A pinion in a robot's wrist turns at up to 6,600 rpm in two small bearings. They need a holder that goes into the aluminium wrist from the front, together with the pinion. Distances run forward along the pinion's axis.
- Wrist: bore 28 H7, ending at a flat face at 36 mm. Two M3 threads in that face, 9 mm toward the tool's axis and 18 mm to either side. The face is the floor of a pocket, which leaves a radius of 16.1 mm round the pinion's axis and 4.6 mm round each thread, with straight walls between.
- Bearings: 12 x 24 x 6, at 22 to 28 and 30 to 36 mm. Their outer rings must be free to slide in. Their inner rings are clamped against the pinion's shoulder by the screw in its rear end, with a spacer 15 mm across and 2 mm wide between them.
- The mitre gear pushes the pinion endways, either way, with something like 100 N.
- In front: the pinion's teeth, 30 mm across, from 38.5 mm; and a large gear from 39 mm, which reaches to within 13 mm of the pinion's axis.
- Grease must pass through. 300 a year.

Between the 24 mm bearings and the 28 mm bore there is a 2 mm wall, so this is a turned steel sleeve, in C45.

A rib 2 mm wide stands between the two outer rings. Each bearing pushes against its own side of it, so the one rib takes thrust both ways, and no other retainer is needed. Its 21 mm bore leaves grease a way from one bearing to the next. The seats are 24.01 mm, so the rings slide in.

The gears leave little room in front, so the flange is only 2 mm thick. It ends at 38 mm, 0.5 mm short of the pinion's teeth. It is milled to a round with two small ears instead of a full disc, and so goes into the wrist's pocket with 0.6 mm to spare all round. The M3 heads stand in front of it, 20 mm from the axis, and so clear the pinion's tips by 2.4 mm.

The spigot is 27.97 mm, a close sliding fit. It and one seat are turned in one chucking.

The model, in FreeCAD:

```python
"""Pinion cartridge."""

import math
import FreeCAD as App
import Part
from FreeCAD import Vector

LEAD_IN = 0.5
BEARING_SLIDE = 0.01
CLEAR = {3: 3.4}


def tangents(circles):
    """The outward normal of the line from each circle (u, v, r) to the next, anticlockwise."""
    normals = []
    for (u, v, r), (u2, v2, r2) in zip(circles, circles[1:] + circles[:1]):
        a = math.atan2(v2 - v, u2 - u) - math.acos((r - r2) / math.hypot(u2 - u, v2 - v))
        normals.append(Vector(math.cos(a), math.sin(a), 0))
    return normals


def outline(circles, level):
    """Arcs and tangent lines round these circles."""
    normals, arcs = tangents(circles), []
    for (u, v, r), a, b in zip(circles, normals[-1:] + normals, normals):
        middle = Vector(b.y - a.y, a.x - b.x, 0).normalize()
        arcs.append([Vector(u, v, level) + n * r for n in (a, middle, b)])
    edges = []
    for arc, after in zip(arcs, arcs[1:] + arcs[:1]):
        edges.append(Part.Arc(*arc).toShape())
        edges.append(Part.LineSegment(arc[2], after[0]).toShape())
    return Part.Wire(edges)


def prism(circles, a, b):
    return Part.Face(outline(circles, a)).extrude(Vector(0, 0, b - a))


SMALL_BEARING, PINION_BEARINGS_X = (12, 24, 6), (22, 30)  # 6901
CARTRIDGE_D, CARTRIDGE_X, CARTRIDGE_SCREWS = 28, (22, 36, 38), [(-9, -18), (-9, 18)]  # the pinion's bearings sit in it; its nose, seat and face, and its screws about its own axis
CARTRIDGE_FLANGE = [c for screw in CARTRIDGE_SCREWS for c in ((*screw, 4), (0, 0, 15.5))]


def make_turned(profile):
    """A profile of (diameter, level) revolved about Z."""
    points = [Vector(d / 2, 0, z) for d, z in profile]
    section = Part.Face(Part.makePolygon(points + points[:1]))
    return section.revolve(Vector(0, 0, 0), Vector(0, 0, 1), 360)


RIB_X = (PINION_BEARINGS_X[0] + SMALL_BEARING[2], PINION_BEARINGS_X[1])
SMALL_SEAT = SMALL_BEARING[1] + BEARING_SLIDE
CARTRIDGE = [(SMALL_BEARING[1] + 0.6, CARTRIDGE_X[0]), (CARTRIDGE_D - 1, CARTRIDGE_X[0]), (CARTRIDGE_D - 0.03, CARTRIDGE_X[0] + LEAD_IN), (CARTRIDGE_D - 0.03, CARTRIDGE_X[1]), (49, CARTRIDGE_X[1]),
             (49, CARTRIDGE_X[2]), (SMALL_BEARING[1] + 1, CARTRIDGE_X[2]), (SMALL_SEAT, CARTRIDGE_X[2] - LEAD_IN), (SMALL_SEAT, RIB_X[1]), (21, RIB_X[1]),
             (21, RIB_X[0]), (SMALL_SEAT, RIB_X[0]), (SMALL_SEAT, CARTRIDGE_X[0] + 0.3)]
CARTRIDGE_CUTS = [Part.makeCylinder(CLEAR[3] / 2, CARTRIDGE_X[2] - CARTRIDGE_X[1], Vector(x, y, CARTRIDGE_X[1])) for x, y in CARTRIDGE_SCREWS]

cartridge = make_turned(CARTRIDGE).cut(CARTRIDGE_CUTS)
cartridge = cartridge.common(prism(CARTRIDGE_FLANGE, CARTRIDGE_X[0], CARTRIDGE_X[2]))

result = cartridge.removeSplitter()
Part.show(result)
```
